A 10 rpm gearmotor turns this crank anticlockwise, seen from the front, and a roller on it raises a disc by 20 mm against a spring. Datum: the crank's axis and the front face of its support.
- Bearing: bore 20 mm, from 12 mm behind the face to 1 mm ahead; inner ring 25 mm across its shoulder.
- Motor shaft: 12 mm, ending 14 mm ahead of the face, with a 4 mm key.
- Roller: bought, 13 × 9 mm, on a stud of 5 mm: 5.5 plain, then M5 to 13.
- Disc: its edge is 19 mm ahead of the face; the crank must pass it.
- Two lever switches lie left and right, up to 6.4 mm ahead of the face. Their tips rest 25 mm from the axis, switch at 27.2 and stop at 28. Each lever is 16 mm long and hinged at the end that a point on the turning rim passes first; its tip lies about 2.5 mm past the level of the axis. Each must trip 4° before a dead centre and stay tripped for about 55°.
- Load on the roller: 1,060 N, 23 mm ahead of the face.
- 600 a year.

A stroke of 20 mm means a throw of 10. I make journal, rim and cam in one piece of C45: turned, with the cam milled, the keyway broached and the surface blackened.

The rim is 48 mm across, so it passes 1 mm inside the resting switch tips. A lobe rises 3.6 mm from it, to 27.6: past the switching point by 0.4 and short of the stop by 0.4. It is only 4 mm thick, in the switches' plane.

The front ends at 17.5 mm, 1.5 mm behind the disc's edge. The stud's plain shank sits in a 5 mm reamed seat, which carries the load instead of the thread.

In bending the journal is the weak section, since the shaft hollows it out. At its shoulder it sees 1,060 × 22 / 684 = 34 MPa before the keyway's effect, which is modest for C45. The thinnest wall is the 1.5 mm between the stud's seat and the shaft's bore, and with the roller at the top the full load presses on it. It would shear on two planes of about 2.3 × 5.5 mm: 1,060 / 25 = 42 MPa. But the load acts 5.5 mm ahead of the front and tilts the stud. If the middle of the thread, 9.25 mm deep, holds against this, the middle of the seat, 2.75 mm deep, takes 1,060 × 14.75 / 6.5 = 2,400 N, and the wall sees 2,400 / 25 = 96 MPa. C45 yields in shear only near 190, so it holds. A 23 mm shoulder touches only the inner ring. An M5 set screw on the key holds the crank in place.

CAD program (CadQuery, mm):

```python
"""Crank."""

import math
import cadquery as cq

PITCH = {2: 0.4, 4: 0.7, 5: 0.8, 6: 1, 8: 1.25}  # ISO metric coarse
LEAD = 0.5
THROW = 10
CRANK_D = 48
CRANK_T = 17.5
CRANK_BEARING, CRANK_SEAT, CRANK_SHOULDER_D = (20, 25, 37, 13), 12, 23  # 3904: its two rows keep the roller's moment off the gearhead
CRANK_SHOULDER_Z = CRANK_BEARING[3] - CRANK_SEAT
CRANK_BACK = CRANK_SHOULDER_Z + 1
CRANK_SET_Z = 10
LOBE_R, LOBE_RISE, LOBE_TOP, LOBE_LAG, LOBE_DWELL = 12, 3.6, 6, 4, 30  # each switch trips 4 degrees before its dead centre, and stays tripped for 56
FOLLOWER_TAP = 14.5
LIFT_SHAFT = (12, 30)
LIFT_KEY = (4, 20, 2.5, 7.8)


def at_angle(radius, degrees):
    return radius * math.cos(math.radians(degrees)), radius * math.sin(math.radians(degrees))


LOBE_CREST = CRANK_D / 2 + LOBE_RISE
LOBE_AT = LOBE_CREST - LOBE_R  # the centres of its two shoulders
LOBE_WAYS = (180 - LOBE_LAG, 180 - LOBE_LAG - LOBE_DWELL)
LOBE_ANGLE = math.degrees(math.acos((CRANK_D / 2 - LOBE_R) / LOBE_AT))  # from a shoulder to where its flank leaves the rim
LOBE_ROOTS = [at_angle(CRANK_D / 2, way + side * LOBE_ANGLE) for way, side in zip(LOBE_WAYS, (1, -1))]
LOBE_FLANKS = [(cq.Vector(at_angle(LOBE_AT, way)) + cq.Vector(at_angle(LOBE_R, way + side * LOBE_ANGLE))).toTuple()[:2] for way, side in zip(LOBE_WAYS, (1, -1))]
LOBE_ENDS = [at_angle(LOBE_CREST, way) for way in LOBE_WAYS]

journal, bore, rim, shoulder = CRANK_BEARING[0] / 2 + 0.005, LIFT_SHAFT[0] / 2, CRANK_D / 2, CRANK_SHOULDER_D / 2

crank = (
    cq.Workplane("XZ")
    .polyline([(bore + LEAD, -CRANK_SEAT), (journal - LEAD, -CRANK_SEAT), (journal, LEAD - CRANK_SEAT), (journal, CRANK_SHOULDER_Z), (shoulder, CRANK_SHOULDER_Z), (shoulder, CRANK_BACK), (rim, CRANK_BACK),
               (rim, CRANK_T - LEAD), (rim - LEAD, CRANK_T), (bore, CRANK_T), (bore, LEAD - CRANK_SEAT)])
    .close()
    .revolve(360, (0, 0), (0, 1))
)

lobe = (
    cq.Workplane("XY", origin=(0, 0, CRANK_BACK))
    .moveTo(*LOBE_ROOTS[0])
    .lineTo(*LOBE_FLANKS[0])
    .radiusArc(LOBE_ENDS[0], LOBE_R)
    .radiusArc(LOBE_ENDS[1], LOBE_CREST)
    .radiusArc(LOBE_FLANKS[1], LOBE_R)
    .lineTo(*LOBE_ROOTS[1])
    .close()
    .extrude(LOBE_TOP - CRANK_BACK)
)

keyway = cq.Workplane("XY").box(LIFT_KEY[0], LIFT_KEY[3], 3 * CRANK_T, centered=(True, False, True))
set_screw = cq.Workplane("XZ", origin=(0, 0, CRANK_SET_Z)).circle(5 / 2).extrude(-CRANK_D)  # M5 set screw on the key

result = (
    crank.union(lobe)
    .cut(keyway)
    .copyWorkplane(cq.Workplane("XY", origin=(0, 0, CRANK_T)))
    .pushPoints([(0, -THROW)])
    .cboreHole(5 - PITCH[5], 5, FOLLOWER_TAP, CRANK_T - CRANK_SHOULDER_Z)  # 5 H7, then M5, for the follower
    .cut(set_screw)
)
```
